Under a thin sheet footrest, this support bridges the 280 mm gap between two parallel rails, 40 mm high with level tops, and must be flush with those tops. A person's full 800 N can land on its middle. Each rail has a groove for M5 nuts, 20 mm below its top, in the face toward the gap; a cross rail closes the gap at the front, a wall stands 145 mm behind it, and feet land between 4 and 126 mm behind that rail. 200 a year, in a workshop where wet shoes are normal.

Flat 3 mm plate won't do: 800 N in the middle of 280 mm is 56 N m, and on a strip 140 × 3.04 mm that makes 260 MPa, above the yield of S235. With its long edges folded down 36 mm the same sheet sees about 26 MPa.

So the tread is an upturned tray, 279.4 × 140 mm, from one laser-cut blank with four bends. The 36 mm sides stay within the height of the rails. The end flanges lie against the rails, and each takes two M5 screws, 80 mm apart, at groove height. A tray exactly as long as the gap would leave nothing for the brake's tolerance of some 0.4 mm, and a long one wouldn't go in. So its length is 279.4 ± 0.4 mm, which leaves 0.2 to 1.0 mm of play, and slotted steel shims at the screws take that up. They are 20 mm wide to span the 8 mm groove, where a small washer would dig into its edges. All flanges stop 8 mm short of the corners, so the bends never meet and nothing needs welding.

Its 140 mm width supports the whole strip where feet land. The edges are brushed, and zinc plating stands up to wet shoes.

The model, in FreeCAD:

```python
"""Short tread. The origin is the middle of its top, level with the rails' tops and 72 mm behind the cross rail; x runs from rail to rail, y to the rear."""

import FreeCAD as App
import Part
from FreeCAD import Vector

T30 = 3.04
EDGE_BREAK = 0.25  # brushed onto the cut edges
CLEAR = {3: 3.4, 4: 4.5, 5: 5.5, 6: 6.6, 8: 9}
PROFILE = 40
HALF = PROFILE / 2
WIDTH = 1040
INNER_X = WIDTH / 2 - PROFILE
BEARER_X = 180
TREAD_W = 140
TREAD_H = 36
TREAD_SCREWS = 80
TREAD_PLAY = 0.6  # the brake holds the length to 0.4; slotted shims at the screws take up the rest
SHORT_TREAD = INNER_X - BEARER_X - HALF - TREAD_PLAY
NOTCH = 8
X = Vector(1, 0, 0)
Z = Vector(0, 0, 1)
EPS = 1e-4


def row(count, pitch):
    return [(k - (count - 1) / 2) * pitch for k in range(count)]


def block(span, length, top, radius):
    """Block along y from the tread's underside up to top, with its two long upper edges rounded."""
    box = Part.makeBox(span, length, TREAD_H + top, Vector(-span / 2, -length / 2, -TREAD_H))
    upper = [e for e in box.Edges
             if abs(e.CenterOfMass.z - top) < EPS and abs(e.CenterOfMass.y) < EPS]
    return box.makeFillet(radius, upper)


def folded(span, t, length):
    """Sheet arched over span and running along y, bent at an inside radius of one thickness."""
    return block(span, length, 0, 2 * t).cut(block(span - 2 * t, length, -t, t))


def break_edges(sheet, t, size):
    """Chamfers the outline on both faces. Holes for screws stay square."""
    outline = []
    for e in sheet.Edges:
        c = e.CenterOfMass
        on_cut = (abs(c.z + TREAD_H) < EPS
                  or abs(abs(c.x) - (SHORT_TREAD / 2 - NOTCH)) < EPS
                  or abs(abs(c.y) - (TREAD_W / 2 - NOTCH)) < EPS)
        # edges as long as the sheet is thick run across the cut
        if on_cut and abs(e.Length - t) > EPS:
            outline.append(e)
    return sheet.makeChamfer(size, outline)


long = SHORT_TREAD

sides = folded(TREAD_W, T30, long - 2 * NOTCH).rotated(Vector(0, 0, 0), Z, 90)
ends = folded(long, T30, TREAD_W - 2 * NOTCH)
tray = sides.fuse(ends).removeSplitter()

for y in row(2, TREAD_SCREWS):
    tray = tray.cut(Part.makeCylinder(CLEAR[5] / 2, long, Vector(-long / 2, y, -HALF), X))

result = break_edges(tray, T30, EDGE_BREAK)
Part.show(result)
```
